Between a display leg's shin adapter and its ankle joint we need a connecting piece, one a year.

Datum is the ankle's axis, measured up the shin. The joint is a rod end with an M8 male shank; its thread ends 42 mm up. A jam nut, 4 mm thick, locks against our piece at 28 mm.

The adapter's clamping plane is 47 mm up. Below that plane it seats on a dome of 25 mm radius, through a rim 31 mm across. Above it is a 25 mm bore, 16 mm deep, with four M8 set screws. They lean 14°, bear about 7 mm above the plane and push a tapered head up, which draws the dome into its seat.

Once the jam nut is tight, the rod end's eye must still be able to line up with the ankle bolt, whatever heading the thread gave it.

Loads: 400 N along the shin and about 110 N across it, both at the ankle. Dry hall, painted.

The heading decides the shape. A square pyramid would sit only in quarter turns, so I make the head a round cone. The four screws grip it at any angle, and the eye is turned to its bolt before they are tightened.

That makes the whole piece a turned part, in S235. The head is 12 mm high, which leaves 4 mm free in the adapter's bore. It tapers 14° from 20.6 mm at the top to 14.6 mm at the root, where a 1 mm radius softens the corner. The dome below it has the 25 mm radius and is 34 mm across, wider than the adapter's rim.

A 14 mm neck runs down to the jam nut's face. The M8 thread goes right through, and the rod end enters it by 14 mm. The load across the shin bends the root with 110 N x 47 mm = 5.2 Nm, about 19 MPa on the bored section.

The model, in CadQuery:

```python
"""Left ankle plug. Its origin is on its axis in the adapter's clamping plane, 47 mm above the ankle's axis; z runs up the shin."""

import math
import cadquery as cq

PYRAMID_H = 12
PYRAMID_TAPER = 14
DOME_R, DOME_DEPTH, DOME_RIM = 25, 22, 17  # the centre lies DOME_DEPTH under the pyramid's root
PLUG_HEAD_R, PLUG_NECK_R = 10.3, 7


def dome_z(radius):
    """Height of the dome at a radius, from the pyramid's root."""
    return math.sqrt(DOME_R**2 - radius**2) - DOME_DEPTH


DOME_FLAT = math.sqrt(DOME_R**2 - DOME_DEPTH**2)
PLUG_ROOT_R = PLUG_HEAD_R - PYRAMID_H * math.tan(math.radians(PYRAMID_TAPER))
PLUG_FACE = 28  # from the ankle's axis


def plug_blank(plug_z):
    """A round pyramid on its dome, with a neck that takes the ankle's rod end."""
    face, rim = PLUG_FACE - plug_z, dome_z(DOME_RIM)
    dome_mid = (DOME_FLAT + DOME_RIM) / 2
    return (
        cq.Workplane("XZ")
        .moveTo(0, PYRAMID_H)
        .lineTo(PLUG_HEAD_R, PYRAMID_H)
        .lineTo(PLUG_ROOT_R, 0)
        .lineTo(DOME_FLAT, 0)
        .threePointArc((dome_mid, dome_z(dome_mid)), (DOME_RIM, rim))
        .lineTo(DOME_RIM, rim - 0.5)
        .lineTo(PLUG_NECK_R + 3, -6)
        .lineTo(PLUG_NECK_R, -9)
        .lineTo(PLUG_NECK_R, face)
        .lineTo(0, face)
        .close()
        .revolve(360, (0, 0, 0), (0, 1, 0))
        .edges(cq.selectors.RadiusNthSelector(1))  # the pyramid's root, next in size to the neck
        .fillet(1)
    )


plug = plug_blank(plug_z=47).faces(">Z").workplane(origin=(0, 0, 0)).hole(8)

result = plug
```
